Design the loose cover for a 60 g cell culture plate; 500,000 a year. Datum: centre of the plate's deck, z up.

- Deck 123.6 × 81.3 mm, edges R0.3, corner +x −y cut 5.3 mm. Its walls spread 2° a side downward.
- Well rims reach z 0.4 over 109.4 × 73.4 mm. Leave at most 1 mm of air above them, and no contact under a 5 N press at the middle.
- Grip pads on the long sides top out at z −7.25; stay clear.
- The next plate stacks on top: recess 124.76 × 82.48 mm, 1.3 mm deep, its roof solid outside 122.0 × 79.7 mm, but cored for 19 mm mid-side. Load 9 N.
- See-through; gas passes, dust does not.
- Seats one way round, lifts off with 0.3 N or less, and slides home from 4 mm aside without pushing the plate.
- Robots squeeze the long sides with up to 26 N.
- 37 °C, radiation, ethanol wipes.

The 5 N press sets the top. In clear polystyrene 1.5 mm thick it sags about 0.47 mm over the 79 mm span, so 0.7 mm of air over the rims is enough. A ledge 1.1 mm high, resting on the deck, gives that gap.

The ledge breaks for a gas vent midway along each side. Its inner side slopes at 25°, because a square step would catch the deck's edge when the lid is set down aside.

The 1.2 mm skirt hangs 6.5 mm, which should keep dust out and clears the pads by 0.75 mm. Eight ribs inside it centre the lid with 0.3 mm of play a side, and the cut corner allows one way round.

Outside, a border 1.5 mm high enters the recess above and takes the stack on its crest, over the ledge. Injection moulding forms border and ledge together, which formed sheet could not. One weakness: I estimate that 17 N on the skirt's lower half closes it on the plate, so robots should grip higher.

CAD program (build123d, mm):

```python
"""Lid. Its origin is at the middle of the skirt's rim, 6.5 mm below the deck; x, y and z run as in the brief."""

from math import sqrt
from build123d import *

BASE_W = 85.48
BODY_L, BODY_W, BODY_R = 124.4, 82.1, 1.2  # SBS top, where it leaves the flange
KEY = 5.5  # the cut corner at A1
EDGE_R = 0.3
DRAFT, SIDE_DRAFT = 1, 2
FLANGE_WALL = 1.5
LID_L, LID_W, LID_R, LID_H = 127.4, 85.1, 2, 8.3
LID_WALL, LID_TOP = 1.2, 1.5
BORDER_W, BORDER_H, STACK_PLAY = 0.9, 1.5, 0.3  # the border goes into the recess of the plate stacked on it, and carries it
GUIDE_X, GUIDE_Y, GUIDE_Z = 45, 25.5, 2  # two centring ribs inside each wall
GUIDE_R, GUIDE_NOSE, GUIDE_PROUD = 0.6, 0.5, 0.2
SEAT_Z, SEAT_H, SEAT_REACH = 6.5, 1.1, 1.9  # a ledge round the ceiling rests on the deck and keeps 0.7 of air over the wells
SEAT_RAMP, SEAT_R = 25, 3  # its inner side slopes, so that a lid set down askew slides home
VENT_W, VENT_H = 6, 0.6  # a gap for gas midway along each side of the ledge
RECESS_W = BASE_W - 2 * FLANGE_WALL
LID_OVER = (LID_L - BODY_L) / 2
CEILING = SEAT_Z + SEAT_H


def keyed(out, radius):
    """The body's outline with its cut corner, moved outward by out."""
    with BuildSketch() as outline:
        Rectangle(BODY_L + 2 * out, BODY_W + 2 * out)
        chamfer(outline.vertices().sort_by(Axis((0, 0, 0), (1, -1, 0)))[-1], KEY + out * (2 - sqrt(2)))
        fillet(outline.vertices(), radius)
    return outline.sketch


def hanging(outline, z, depth, angle):
    """A drafted prism that narrows downward from height z."""
    with BuildPart() as prism:
        with BuildSketch(Plane.XY.offset(z)):
            add(outline)
        extrude(amount=-depth)
        draft(prism.faces().sort_by(Axis.Z)[1:-1], Plane.XY.offset(z), -angle)
    return prism.part


def make_guide():
    """One centring rib, leaning with the inside of the skirt; y points outward."""
    with BuildPart() as guide:
        with BuildSketch(Plane.XY.rotated((DRAFT, 0, 0)).offset(GUIDE_Z)):
            with Locations((0, GUIDE_R - GUIDE_PROUD)):
                Circle(GUIDE_R)
        extrude(amount=CEILING - GUIDE_Z)
        fillet(guide.edges().sort_by(Axis.Z)[0], GUIDE_NOSE)
    return guide.part


def make_headroom():
    """The room under the lid: within the skirt, through the vents of the ledge, and up its ramp to the ceiling."""
    inside, within_ledge = keyed(LID_OVER - LID_WALL, LID_R - LID_WALL), keyed(LID_OVER - LID_WALL - SEAT_REACH, SEAT_R)
    vents = Rectangle(VENT_W, LID_W - 2 * LID_WALL), Rectangle(LID_L - 2 * LID_WALL, VENT_W)
    with BuildPart() as room:
        extrude(inside, SEAT_Z, taper=DRAFT)
        fillet(room.edges().group_by(Axis.Z)[-1], EDGE_R)
        for vent in vents:
            extrude(vent, SEAT_Z + VENT_H, taper=DRAFT)
        fillet(room.edges().group_by(Axis.Z)[-1], EDGE_R)
        with BuildSketch(Plane.XY.offset(SEAT_Z)):
            add(within_ledge)
        extrude(amount=SEAT_H, taper=90 - SEAT_RAMP)
    return room.part


border, crest = (RECESS_W - BODY_W) / 2 - STACK_PLAY, LID_H + BORDER_H
outside, rim = keyed(LID_OVER, LID_R), keyed(border, BODY_R)
window = hanging(keyed(border - BORDER_W, LID_R / 4), crest, crest - CEILING - LID_TOP, SIDE_DRAFT)
headroom, guide = make_headroom(), make_guide()
side, end = LID_W / 2 - LID_WALL, LID_L / 2 - LID_WALL
walls = ((0, GUIDE_X, side), (90, GUIDE_Y, end), (180, GUIDE_X, side), (270, GUIDE_Y, end))
guides = [Rot(Z=turn) * Pos(way * along, out) for turn, along, out in walls for way in (-1, 1)]
with BuildPart() as lid:
    # Top, stacking border and skirt
    extrude(outside, LID_H, taper=DRAFT)
    fillet(lid.edges().group_by(Axis.Z)[-1], EDGE_R)
    with BuildSketch(Plane.XY.offset(LID_H)):
        add(rim)
    extrude(amount=BORDER_H, taper=SIDE_DRAFT)
    add(window, mode=Mode.SUBTRACT)
    fillet(lid.edges().group_by(Axis.Z)[-1], EDGE_R)
    fillet(lid.edges().filter_by(lambda edge: edge.is_interior), EDGE_R)
    add(headroom, mode=Mode.SUBTRACT)

    # Centring ribs
    with Locations(guides):
        add(guide)

result = lid.part
```
